This plate closes the top of a swivel housing, hangs it from the lift's foot plate and keeps the brake's spindle from turning.

From the swivel axis: the housing below is 130 mm square and has M12 threads at ±48, ±48. The foot plate above lies flat on this part. Four M12 bolts come down through it at ±85, ±85, and two 10 mm dowels locate it at x 0, y ±85. The spindle is a ground 31.5 mm hexagon on the axis; it ends 0.5 mm below the foot plate. Two end-stop buffers with M8 studs hang beneath, at x ±48, y 83.

About 6 kN hang from the housing, and the brake holds 250 N m. Play at the spindle turns into movement at a handle one metre out, so keep it small. 12 a year.

Two demands set the thickness: the hanging load, and the brake's torque in the hexagon. A 12 mm S355 plate, 210 mm square, meets both.

It is laser-cut with a round pilot hole, and the hexagon is broached from that to 31.5 H7. A laser edge alone would be too coarse for a close fit on a ground spindle. The spindle bears over 11.5 mm of depth. At 250 N m the pressure peaks near 130 MPa at the corners, well below yield.

The housing's screws are sunk into the top, since the foot plate lies on it. The outer bolts find threads in the plate itself, so nothing needs holding from below. With half the load 37 mm from the bolts, bending at the screw line is about 30 MPa.

The dowels back up the bolts' friction against the brake's torque, and the buffers screw straight in.

CAD program (CadQuery, mm):

```python
"""Housing flange."""

import math
import cadquery as cq

CLEAR = {4: 4.5, 5: 5.5, 6: 6.6, 8: 9, 10: 11, 12: 13.5, 16: 17.5, 20: 22}
SUNK = 2.24
BUMPER_D = 34
HOUSING_W = 130
HOUSING_FLANGE = 210
HOUSING_FLANGE_T = 12
HOUSING_SCREW_SQUARE, HOUSING_BOLT_SQUARE, FLANGE_DOWELS = 96, 170, [(0, -85), (0, 85)]
DOWEL_D = 10
SWIVEL_BUFFERS = [(x, (HOUSING_W + BUMPER_D) / 2 + 1) for x in (-48, 48)]
SPINDLE = 31.5


def make_housing_flange():
    """Closes the housing, and holds the brake's spindle."""
    return (
        cq.Workplane("XY")
        .box(HOUSING_FLANGE, HOUSING_FLANGE, HOUSING_FLANGE_T, centered=(True, True, False))
        .edges("|Z")
        .fillet(10)
        .faces(">Z")
        .workplane(origin=(0, 0, HOUSING_FLANGE_T))
        .polygon(6, SPINDLE / math.cos(math.pi / 6))
        .cutThruAll()
        .rarray(HOUSING_BOLT_SQUARE, HOUSING_BOLT_SQUARE, 2, 2)
        .hole(12)
        .pushPoints(FLANGE_DOWELS)
        .hole(DOWEL_D)
        .pushPoints(SWIVEL_BUFFERS)
        .hole(8)
        .rarray(HOUSING_SCREW_SQUARE, HOUSING_SCREW_SQUARE, 2, 2)
        .cskHole(CLEAR[12], SUNK * 12, 90)
    )


result = make_housing_flange()
```
